The tank of a spraying drone hangs from two 16 mm tubes. At each of four points a saddle, already bolted to the tank, comes up under the tube. Wanted: the upper half that closes over it.

- Datum: the tube's axis. The saddle's top face lies 0.4 mm below it.
- The saddle is 12 mm wide along the tube and has M3 threads 13.5 mm to each side of the axis.
- It carries a quarter of the tank: 58 N in hover, 156 N at full thrust, acting 27 mm to one side of the tube's axis.
- It must grip the tube so that the tank cannot slide, and come off with a hex key for cleaning.
- The groove in the tank leaves 39 mm along the tube.
- Spray and daily washing; 800 a year.

The tank's weight hangs on this piece, so it goes right over the tube and pulls the saddle up with two M3 screws. With the load 27 mm to one side, the saddle levers on the tube, so the nearer screw carries at most 156 x 27 / 13.5 = 312 N at full thrust; the rest of their tension is grip.

It is milled from 6061-T6 plate: the outline first, then the counterbored holes from above. At 800 a year that needs no press tool, and anodising suits the spray.

The inside fits the 16 mm tube, with 3 mm of metal over the crown. The underside stops 0.4 mm above the axis. With the saddle's own 0.4 mm this leaves a gap of 0.8 mm, so the screws clamp the tube before the halves can meet. The ears reach 18 mm to each side and are 7.1 mm high, with their top 7.5 mm above the axis. Screw heads sit on 3.9 mm of metal and end just below the ears' top, where they catch nothing. The strap is 12 mm wide, like the saddle.

The part in OpenSCAD (millimetres):

```openscad
// Tank strap.

$fn = 96;

CLEAR = 3.4;  // M3 clearance hole, ISO 273
HEAD_BORE = 6.2;  // room for an M3 cap screw's head
LEG_D = 16;
SADDLE_W = 12;
SADDLE_X = 18;
SADDLE_EAR = 7.5;
SADDLE_GAP = 0.4;
SADDLE_SCREW_X = 13.5;
STRAP_R = 11;
STRAP_SEAT_Z = 4.3;
EAR_ROUND = 1;
EAR_FILLET = 4;

module strap_outline() {
    difference() {
        // fillets where the ears meet the ring
        offset(r = -EAR_FILLET) offset(delta = EAR_FILLET)
            union() {
                circle(STRAP_R);
                offset(r = EAR_ROUND)
                    square([2 * (SADDLE_X - EAR_ROUND), 2 * (SADDLE_EAR - EAR_ROUND)], center = true);
            }
        circle(d = LEG_D);
        translate([-25, SADDLE_GAP - 20])
            square([50, 20]);
    }
}

difference() {
    rotate([90, 0, 0])
        linear_extrude(SADDLE_W, center = true)
            strap_outline();
    for (x = [SADDLE_SCREW_X, -SADDLE_SCREW_X])
        translate([x, 0, 0]) {
            cylinder(d = CLEAR, h = STRAP_R);
            translate([0, 0, STRAP_SEAT_Z])
                cylinder(d = HEAD_BORE, h = STRAP_R);
        }
}
```
